Electrode holders are picked up by the neck, under their flange, by pairs of long fingers on a robot. Design one finger. Datum: its root end, with y measured from the gripper's centre line.

- Jaw: a lap 17 mm long, from y 3 to 24, with a step at the root end; two M4 screws arrive at x 11.5, y 7.5 and 19.5.
- Holder: necks 12 to 16 mm across flats, flats 9 mm long, centred at x 83. Closed and empty, the gripping faces stand 9.6 mm apart.
- Motion: swings 2.7° about x −9.5, y 16.
- Load at the neck: 183 N outward, 20 N vertical.
- Access: the front 35 mm of an open pair must pass an opening 33 mm wide and 7 mm high.
- Coolant and graphite dust.
- 800 a year, half for each hand.

A flat finger that is the same on both faces can be turned over, so one piece serves both hands. It is laser-cut from 6 mm stainless 420, which fits the 7 mm opening. Threads, root, pads and notch are then milled.

The root fills the lap, 21 mm wide. Past the shoulder the blade narrows to 4 mm, from y 6 to 10, which keeps an open pair 29 mm wide. The narrow part begins about 29 mm behind the holder's centre. There the stress is 183 × 29 / (6 × 4² / 6) = 332 MPa, about the yield of soft 420, so the blade is hardened from the shoulder on. The root stays soft for its M4 threads.

The notch is 0.5 mm deep with a flat of 9.3 mm, and places the holder along the finger. Chamfers at the tip lead it under the flange, and others at the root clear the corner of the jaw's lap.

The model, in FreeCAD:

```python
"""Finger."""

import math

import FreeCAD as App
import Part
from FreeCAD import Vector

HOUSING_W = 48
PIVOT_Y = 16
JAW_GAP = 6
JAW_NOSE = 26.5
JAW_STEP = 9.5
FINGER_SCREW_X, FINGER_SCREW_PITCH = 21, 12
FINGER_L, FINGER_T, FINGER_TIP_CHAMFER = 92.5, 6, 1.2
FINGER_ROOT_CHAMFER = 0.6  # clears the corner of the lap
NECK_IN, NECK_OUT, PAD_Y, NOTCH_Y = 6, 10, 4.3, 4.8
PAD_X, NOTCH_X, SHOULDER_X = 71, (77.5, 88.5), 34
JAW_IN, JAW_OUT = JAW_GAP / 2 - PIVOT_Y, HOUSING_W / 2 - PIVOT_Y
SIDES = (1, -1)
JAW_HOLES = [(FINGER_SCREW_X, (JAW_IN + JAW_OUT + s * FINGER_SCREW_PITCH) / 2) for s in SIDES]
FINGER_HOLES = [(x - JAW_STEP, y + PIVOT_Y) for x, y in JAW_HOLES]


def outline(corners):
    """A face through corners (x, y) or (x, y, radius)."""
    points = [Vector(c[0], c[1], 0) for c in corners]
    bends = []
    for i, (corner, point) in enumerate(zip(corners, points)):
        if len(corner) == 2:
            bends.append([point])
            continue
        radius = corner[2]
        back = (points[i - 1] - point).normalize()
        ahead = (points[(i + 1) % len(points)] - point).normalize()
        half = back.getAngle(ahead) / 2
        setback = radius / math.tan(half)
        middle = point + (back + ahead).normalize() * (radius / math.sin(half) - radius)
        bends.append([point + back * setback, middle, point + ahead * setback])
    edges = []
    for i, bend in enumerate(bends):
        edges.append(Part.LineSegment(bends[i - 1][-1], bend[0]).toShape())
        if len(bend) == 3:
            edges.append(Part.Arc(*bend).toShape())
    return Part.Face(Part.Wire(edges))


root_in, root_out, lap, notch = JAW_GAP / 2, HOUSING_W / 2, JAW_NOSE - JAW_STEP, NOTCH_Y - PAD_Y
profile = outline([(0, root_in), (lap, root_in), (lap + NECK_IN - root_in, NECK_IN, 4),
                   (PAD_X - NECK_IN + PAD_Y, NECK_IN, 4), (PAD_X, PAD_Y, 1),
                   (NOTCH_X[0] - 2 * notch, PAD_Y), (NOTCH_X[0], NOTCH_Y, 3.5), (NOTCH_X[1], NOTCH_Y, 3.5), (NOTCH_X[1] + 2 * notch, PAD_Y),
                   (FINGER_L - notch, PAD_Y), (FINGER_L, NOTCH_Y), (FINGER_L, NECK_OUT - 2), (FINGER_L - 4, NECK_OUT),
                   (SHOULDER_X + root_out - NECK_OUT, NECK_OUT, 15), (SHOULDER_X, root_out, 5), (0, root_out)])
finger = profile.translated(Vector(0, 0, -FINGER_T / 2)).extrude(Vector(0, 0, FINGER_T))

cuts = []
# tip and root are eased on both faces, so that one finger serves either side
for x, size in ((FINGER_L, FINGER_TIP_CHAMFER), (0, FINGER_ROOT_CHAMFER)):
    for s in SIDES:
        z = s * FINGER_T / 2
        diamond = Part.makePolygon([Vector(x + size, 0, z), Vector(x, 0, z + size), Vector(x - size, 0, z),
                                    Vector(x, 0, z - size), Vector(x + size, 0, z)])
        cuts.append(Part.Face(diamond).extrude(Vector(0, root_out, 0)))
for x, y in FINGER_HOLES:
    cuts.append(Part.makeCylinder(4 / 2, FINGER_T + 2, Vector(x, y, -FINGER_T / 2 - 1)))

result = finger.cut(cuts)
Part.show(result)
```
